The inner end of a hollow scrubbing roller needs closing and a bearing seat. The roller runs under water on a fixed 12 mm axle, and has to fill quickly when it sinks and drain when it is lifted.

All positions are from the roller's inner face:

- An ABS tube begins at 3 mm. It is a hexagon, 50 mm across flats outside with 6 mm corners, and 45 mm inside with 3.5 mm corners.
- The rubber brush on that tube begins at 24.5 mm, and its core is 61 mm across.
- A flanged plain bush, 14 mm outside and 12 mm long with its 20 mm lip, presses in from the inner face.

When the robot is set down full of water, one roller may carry 120 N. Stay within 95 mm diameter to keep clear of the floor. We build 8,000 a year.

It has to be cemented to an ABS tube, so it is moulded in ABS.

A 3 mm flange, 75 mm across, closes the end. From it a hexagonal spigot, 44.9 mm across flats and 20 mm long, enters the tube with 0.05 mm a side for cement at the flange. Its draft of 0.6° opens that to 0.26 mm a side at the tip, so the cement has to be a thickened one that fills the gap. Round the outside a collar covers the bare tube up to the brush. It is 61.2 mm across, level with the brush's core, and its 56.4 mm bore just clears the tube's corners.

The bush sits in a 20 mm hub braced by six ribs. With 120 N on 12 x 11 mm the bush sees 0.9 MPa. A moulded bore has draft, which would grip the bush at one end only, so I mould it 0.6 mm small and mill it to 14 mm.

Six 8 mm holes between the ribs let water in and out. Inside corners get radii of 0.8 mm, or 1.5 mm round the foot of the collar, except at the tube's seat, where cement fills the corner.

The part in CadQuery (millimetres):

```python
"""Tube end."""

import math
import cadquery as cq

WALL, RIB = 3, 1.8  # mouldings
FINE = 0.6
CORNER_R = 1.5
ROOT_R = 0.8
ROLLER_X0 = 12.5
FLANGE_D, BARREL_D = 75, 61
HEX_AF, HEX_R, HEX_WALL, SPIGOT_L = 50, 6, 2.5, 20
HUB_D = 20
BUSH_D = 14
BUSH_L = 12
BRUSH_X = 37
FLOOD_D, FLOOD_PCD = 8, (35, 31)  # the rollers flood and drain through their inner and outer ends
END_RIBS = 6


def tan(degrees):
    return math.tan(math.radians(degrees))


def polar(r, degrees):
    return r * math.cos(math.radians(degrees)), r * math.sin(math.radians(degrees))


def hexagon(flats, r):
    corners = [polar(flats / 2 / math.cos(math.pi / 6), 60 * k) for k in range(6)]
    return cq.Sketch().polygon(corners + corners[:1]).vertices().fillet(r)


def collar(inside, outside, z0, z1, draft=FINE):
    """A ring wall, drafted on both faces toward z1."""
    lean = abs(z1 - z0) * tan(draft)
    return (
        cq.Workplane("XZ")
        .polyline([(inside / 2, z0), (outside / 2, z0), (outside / 2 - lean, z1), (inside / 2 + lean, z1)])
        .close()
        .revolve(360, (0, 0, 0), (0, 1, 0))
    )


def spokes(count, r0, r1, z0, z1, start=0):
    return (
        cq.Workplane("XY", origin=(0, 0, z0))
        .polarArray((r0 + r1) / 2, start, 360, count)
        .rect(r1 - r0, RIB)
        .extrude(z1 - z0, taper=FINE)
    )


# flange and barrel seat
end = (
    cq.Workplane("XY")
    .circle(FLANGE_D / 2)
    .extrude(WALL)
    .union(collar(BARREL_D - 4.6, BARREL_D + 0.2, WALL, BRUSH_X - ROLLER_X0))
)
end = end.edges("%CIRCLE").edges(cq.selectors.RadiusNthSelector(-2)).fillet(CORNER_R)

# hexagonal spigot, its pocket narrowing toward the flange
flats = HEX_AF - 2 * HEX_WALL - 0.1
spigot = (
    cq.Workplane("XY", origin=(0, 0, WALL))
    .placeSketch(hexagon(flats, HEX_R - HEX_WALL))
    .extrude(SPIGOT_L, taper=FINE)
)
pocket = (
    cq.Workplane("XY")
    .placeSketch(hexagon(flats - 4, 2))
    .extrude(SPIGOT_L, taper=FINE)
    .mirror("XY")
    .translate((0, 0, WALL + SPIGOT_L))
)
end = end.union(spigot).cut(pocket)

# hub and ribs
hub_l = BUSH_L - WALL
hub = cq.Solid.makeCone(HUB_D / 2, HUB_D / 2 - hub_l * tan(FINE), hub_l, cq.Vector(0, 0, WALL))
rib_top = BUSH_L - 2
end = end.union(cq.Workplane(obj=hub)).union(
    spokes(END_RIBS, HUB_D / 2 - 1, HEX_AF / 2 - HEX_WALL - 1, WALL, rib_top, 30)
)

# the sawn tube's seat keeps its square corners, which the cement fills
cells = end.faces().filter(lambda f: abs(f.Center().z - WALL) < 0.01 and not f.innerWires())
uprights = end.edges().filter(
    lambda e: abs(abs(e.endPoint().z - e.startPoint().z) - (rib_top - WALL)) < 0.01
)
end = end.newObject(cells.edges().vals() + uprights.vals()).fillet(ROOT_R)

# bush seat and flood holes
end = end.cut(cq.Workplane("XY").circle(BUSH_D / 2).extrude(BUSH_L))
end = end.cut(
    cq.Workplane("XY")
    .polarArray(FLOOD_PCD[0] / 2, 0, 360, END_RIBS)
    .circle(FLOOD_D / 2)
    .extrude(WALL)
)

result = end
```
